The blade motor of a robotic mower sits in a round cup, and this piece closes the cup against water. The whole cutting deck also hangs from it: 14 N at rest, ten times that in a jolt.

Datum: motor axis, with z measured from the blades.
- Cup: rim at z = 82, 62 mm outside, bore 55. A 55 × 1.5 O-ring lies in a step 1.2 deep outside the bore.
- Pilots for 2.9 mm screws at (±24.5, 24.5) and (±14, −31.6).
- A rubber grommet on the +x side, out to x = 34 and 14 wide at the rim, must be held down.
- A cam turns about (0, −60). Its ledge passes under (0, −40.5) at z = 77 and carries the deck there. The contact slides, and the deck must be free to lift off. At the lowest cut the deck has swung 5.3 mm toward the cam, whose column, 20.7 mm across, then reaches y = −44.4.
- At full lift the roof above comes down to z = 88.

Clippings and water all round. Yearly need: 40,000.

Lid and hanger become one moulding in PA6-GF30, so the lid's own screws are the only joint between the hanger and the cup.

The plate is 3 mm thick. It presses the O-ring to 1.2 mm, a squeeze of 20 %. A ring under it drops 3 mm into the bore to centre it, and a lug at the side covers the grommet.

A tongue runs out to (0, −40.5) and ends in a downward finger about 6 mm across with a round tip at z = 77. The round tip slides on the ledge at any slope and lifts off freely. A 2.4 mm core keeps the finger from sinking. The tongue stops at y = −43.8, 0.6 mm clear of the cam's column at the lowest cut.

A rib on top stiffens the tongue. At the cup's edge a jolt of 140 N × 9.5 mm gives about 60 MPa, which this material bears. The rib ends at z = 88, so it also meets the roof as the upper stop.

The model, in CadQuery:

```python
"""Cup cap. Closes the motor cup; the deck hangs on the height cam by its finger."""

import math
import cadquery as cq

WALL = 3.0
SMALL_CLEAR = 3.2
SPINDLE_Y = -117
CUP_TOP = 82
CAP_SCREWS = [(24.5, 24.5), (14, -31.6)]
DIAL_Y = -177
FINGER_R = 19.5
FINGER_Z = 80


def both(points):
    """Points of the left side and their twins on the right."""
    return [(side * p[0], *p[1:]) for p in points for side in (1, -1)]


def lean(height, draft):
    return abs(height) * math.tan(math.radians(draft))


NOTCH_X = (27.5, 30.3, 32.3, 35)
FINGER_Y, CAP_RIB = DIAL_Y + FINGER_R - SPINDLE_Y, CUP_TOP + 6

arm = (
    cq.Workplane("XY", origin=(0, 0, CUP_TOP))
    .polyline([(7, -28), (3.4, FINGER_Y - 3.3), (-3.4, FINGER_Y - 3.3), (-7, -28)])
    .close()
    .extrude(WALL)
    .edges("|Z and <Y")
    .fillet(3)
)

tab = (
    cq.Workplane("XY", origin=((26 + NOTCH_X[3]) / 2, 0, CUP_TOP))
    .rect(NOTCH_X[3] - 26, 18)
    .extrude(WALL)
    .edges("|Z")
    .fillet(1.5)
)

collar = (
    cq.Workplane("XZ")
    .polyline([(25, CUP_TOP - 3), (27, CUP_TOP - 3), (27.3, CUP_TOP + 1), (24.8, CUP_TOP + 1)])
    .close()
    .revolve(360, (0, 0), (0, 1))
)

rib = (
    cq.Workplane("XY", origin=(0, (FINGER_Y + 4 + 10) / 2, CUP_TOP + 2))
    .rect(2.4, 10 - (FINGER_Y + 4))
    .extrude(CAP_RIB - (CUP_TOP + 2), taper=2)
)

finger_profile = (
    cq.Sketch()
    .polygon([
        (0, FINGER_Z - 3),
        (2.96, FINGER_Z - 3),
        (3.05, CUP_TOP + 1),
        (0, CUP_TOP + 1),
        (0, FINGER_Z - 3),
    ])
    .vertices(">>X[-2]")
    .fillet(2.9)
)
finger = (
    cq.Workplane("XZ", origin=(0, FINGER_Y, 0))
    .placeSketch(finger_profile)
    .revolve(360, (0, 0), (0, 1))
)

pilot_depth = CUP_TOP + 4 - FINGER_Z
pilot = cq.Workplane(
    obj=cq.Solid.makeCone(
        1.2,
        1.2 - lean(pilot_depth, 2),
        pilot_depth,
        cq.Vector(0, FINGER_Y, CUP_TOP + 4),
        cq.Vector(0, 0, -1),
    )
)

screw_holes = (
    cq.Workplane("XY", origin=(0, 0, CUP_TOP - 1))
    .pushPoints(both(CAP_SCREWS))
    .circle(SMALL_CLEAR / 2)
    .extrude(5)
)

cap = (
    cq.Workplane("XY", origin=(0, 0, CUP_TOP))
    .circle(31)
    .extrude(WALL)
    .pushPoints(both(CAP_SCREWS))
    .circle(4.2)
    .extrude(WALL)
    .union(arm)
    .union(tab)
    .union(collar)
    .union(rib)
    .union(finger)
    .cut(pilot)
    .cut(screw_holes)
)

result = cap
```
